A fixed sleeve joins the glass condenser of a rotary evaporator to the drive head; a turning 22 mm glass tube runs through it. Datum: the end face of the head's bearing carrier; "out" is toward the condenser.
- Carrier bore 55.02 mm. Three M5 set screws point inward, 7 mm inside.
- Bearing: outer ring's face 14 mm inside. A wave washer, 48 × 54.5 mm, must be held 1.5 mm high against it.
- Housing: end face 16 mm out, with a 70.4 mm opening to be covered. Its floor has a 3 mm drain hole, 90 mm inside.
- Seal: flange 60 mm across and 1.5 mm thick, seated 25.5 mm out. Its lip, under 28 mm across, points inward to 18.5 mm out.
- Glass flange: 60 mm across, 6 mm thick, pressed on the seal by a nut whose M76 × 2 thread reaches from 22 to 38 mm out.
- Solvent that passes the lip must drip out below before the bearing, also with the condenser end raised 45°.
- Condenser and full receiver: allow 30 N, 121 mm out.
- 3,000 a year.

The seal seat, nut thread and carrier spigot must share one axis with the turning tube, so the neck is turned. Aluminium is light and quick to cut; anodising protects it from wiping and leaks.

A 54.96 mm spigot slides into the carrier and ends 12.5 mm inside, which holds the washer at 1.5 mm. The set screws enter a groove 6 mm wide, so the neck cannot pull out. That groove leaves the thinnest wall, 2.5 mm, and bends with 30 N × 128 mm / 4,780 mm³ = 0.8 MPa.

At the outer end a recess of 60.6 mm, 6 mm deep, takes the seal and centres the glass flange on it. An 86 mm collar covers the housing's opening with 0.5 mm of air behind it.

The 48 mm bore clears the seal's lip. Leaks run down it toward the bearing when the condenser end is high. A gutter 2 mm deep, 3 to 9 mm out, catches them, and a 3 mm hole lets them drip out below, onto the housing's floor and away through its drain.

The model, in CadQuery:

```python
"""Neck. Z is the turning axis and grows inward, away from the condenser.

The carrier's end face lies at z = -44. +X, where the drip hole opens, points down when fitted.
"""

import cadquery as cq

SHELL_LEFT = -60
CARRIER_LEFT = -44
NECK_SCREW_Z = -37
BEARING_D = 55
BEARING_Z = (-30, 20)
BEARING_SEAT = BEARING_D + 0.02
PRELOAD_H = 1.5
SPIGOT_R = BEARING_SEAT / 2 - 0.03
NECK_D = 70
NECK_THREAD = 76
NECK_END = -75.5
NECK_RELIEF = -68
SEAL_SEAT = -69.5
FLANGE_R = 30
GUTTER_Z = -50
GUTTER_W = 6
GUTTER_R = 26
WEEP_D = 3

NECK_RIGHT = BEARING_Z[0] - PRELOAD_H
NECK_OUTSIDE = [
    (NECK_THREAD / 2 - 1.5, NECK_END),
    (NECK_THREAD / 2, NECK_END + 1.5),
    (NECK_THREAD / 2, NECK_RELIEF),
    (36.5, NECK_RELIEF),
    (36.5, -64.5),
    (43, -64.5),
    (43, SHELL_LEFT - 0.5),
    (NECK_D / 2, SHELL_LEFT - 0.5),
    (NECK_D / 2, CARRIER_LEFT),
    (SPIGOT_R, CARRIER_LEFT),
    (SPIGOT_R, NECK_SCREW_Z - 3),
    (26.5, NECK_SCREW_Z - 3),
    (26.5, NECK_SCREW_Z + 3),
    (SPIGOT_R, NECK_SCREW_Z + 3),
    (SPIGOT_R, NECK_RIGHT - 0.5),
    (BEARING_D / 2 - 0.5, NECK_RIGHT),
]
NECK_INSIDE = [
    (24, NECK_RIGHT),
    (24, SEAL_SEAT),
    (FLANGE_R + 0.3, SEAL_SEAT),
    (FLANGE_R + 0.3, NECK_END),
]

neck = (
    cq.Workplane("XZ")
    .polyline(NECK_OUTSIDE + NECK_INSIDE)
    .close()
    .revolve(360, (0, 0), (0, 1))
)
gutter = (
    cq.Workplane("XY", origin=(0, 0, GUTTER_Z))
    .circle(GUTTER_R)
    .extrude(GUTTER_W / 2, both=True)
)
weep = cq.Workplane("YZ", origin=(0, 0, GUTTER_Z)).circle(WEEP_D / 2).extrude(NECK_D)

result = neck.cut(gutter).cut(weep)
```
